Design the landing leg that goes under each arm of a quadcopter. Take distances out from the craft's centre and heights from the ground: the arm's flat underside is 20 mm wide and 50 mm up. Two M3 screws come down through it at 180 and 200 mm, reaching at least 17 mm below it, and take lock nuts with 8 mm flanges; each is drawn to 250 N. Another such nut hangs under the arm at 242 mm, on an M3 screw that ends 17.5 mm below the arm; both must stay free. The foot should meet the ground between 240 and 290 mm out, to keep the propellers off it when the craft leans. A landing puts 40 N upward on one foot, on grass or a hard surface. Four a year are needed.

One flat piece of 12 mm birch plywood, routed on its side, makes both the head under the arm and the strut. The strut is 13 mm deep and slopes out at 45° to touch down at 253 mm. It clears the end of the free nut's screw by 1.4 mm, and leaves the arm at 221 mm, well inside that nut.

The foot pries about that edge: 40 × 31.6 = 1,260 N mm. If the screw at 180 mm held it alone, it would pull 30.5 N, and the neck at the other screw would see 30.5 × 20 = 610 N mm. Across the 3.2 mm hole, with 7 mm of wood left, the modulus is 72 mm³ and the stress 8.5 MPa. Birch plywood bends to roughly 40 MPa along its grain.

The face grain runs 22.5° off both head and strut, so neither lies on the bias. The head tapers from 9 to 4.5 mm, so 9 mm seats are cut parallel to the arm for the nuts. The knee has a 4 mm radius, and a shallow line runs along each side.

The model, in build123d:

```python
"""Leg."""

from math import cos, radians, sin, tan
from build123d import *

ARM_BOTTOM = 50
LEG_BOLT_R = 180
MOTOR_R = 221
M3_CLOSE = 3.2
CHAMFER = 0.3
LEG_T, LEG_DEPTH, LEG_ANGLE = 12, 13, 45
FOOT_R = 253
LEG_HEAD_R, LEG_HEAD_THIN, LEG_HEAD_THICK = 172, 4.5, 9
LEG_KNEE = 4  # radius under the knee
LEG_SEAM, LEG_SEAM_END = 0.3, 3  # depth of the line along the middle of each side of the strut, and its end under the arm
NUT_SEAT = 9
NUT_SEAT_DEPTHS = (4.8, 7)  # wood left over each nut seat
CROSS_HOLES = 42
MOUNT_BOLTS_R = (MOTOR_R - CROSS_HOLES / 2, MOTOR_R + CROSS_HOLES / 2)
DOWN = (Align.CENTER, Align.CENTER, Align.MAX)


def polar(r, angle):
    return r * cos(radians(angle)), r * sin(radians(angle))


LEG_BOLTS_R = (LEG_BOLT_R, MOUNT_BOLTS_R[0])


def leg_outline():
    """The leg's side, as r and height over the floor."""
    run = 1 / tan(radians(LEG_ANGLE))
    toe = (FOOT_R + LEG_DEPTH * sin(radians(LEG_ANGLE)), LEG_DEPTH * cos(radians(LEG_ANGLE)))
    knee = (FOOT_R - (ARM_BOTTOM - LEG_HEAD_THICK) * run, ARM_BOTTOM - LEG_HEAD_THICK)
    with BuildSketch() as side:
        Polygon((FOOT_R, 0), toe, (toe[0] - (ARM_BOTTOM - toe[1]) * run, ARM_BOTTOM), (LEG_HEAD_R, ARM_BOTTOM), (LEG_HEAD_R, ARM_BOTTOM - LEG_HEAD_THIN), knee, align=None)
        fillet(side.vertices().sort_by_distance((*knee, 0))[0], LEG_KNEE)
    return side.sketch


def leg_seam():
    """The strut's middle line, as r and height: from just beyond the foot to under the arm."""
    foot = Vector(FOOT_R, 0) + Vector(*polar(LEG_DEPTH / 2, 90 - LEG_ANGLE))
    way = Vector(*polar(1, 180 - LEG_ANGLE))
    return foot - way, foot + way * ((ARM_BOTTOM - LEG_SEAM_END - foot.Y) / way.Y)


start, end = leg_seam()
with BuildPart() as leg:
    with BuildSketch(Plane.XZ):
        add(leg_outline())
    extrude(amount=LEG_T / 2, both=True)
    for r, left in zip(LEG_BOLTS_R, NUT_SEAT_DEPTHS):
        with Locations((r, 0, ARM_BOTTOM)):
            CounterSinkHole(M3_CLOSE / 2, M3_CLOSE / 2 + CHAMFER, LEG_HEAD_THICK, counter_sink_angle=90)
        with Locations((r, 0, ARM_BOTTOM - left)):
            Cylinder(NUT_SEAT / 2, LEG_HEAD_THICK, align=DOWN, mode=Mode.SUBTRACT)
    with BuildSketch(Plane((start.X, 0, start.Y), x_dir=(0, 1, 0), z_dir=(end.X - start.X, 0, end.Y - start.Y))):
        with GridLocations(LEG_T, 0, 2, 1):
            RegularPolygon(LEG_SEAM, 4)
    extrude(amount=(end - start).length, mode=Mode.SUBTRACT)

result = leg.part
```
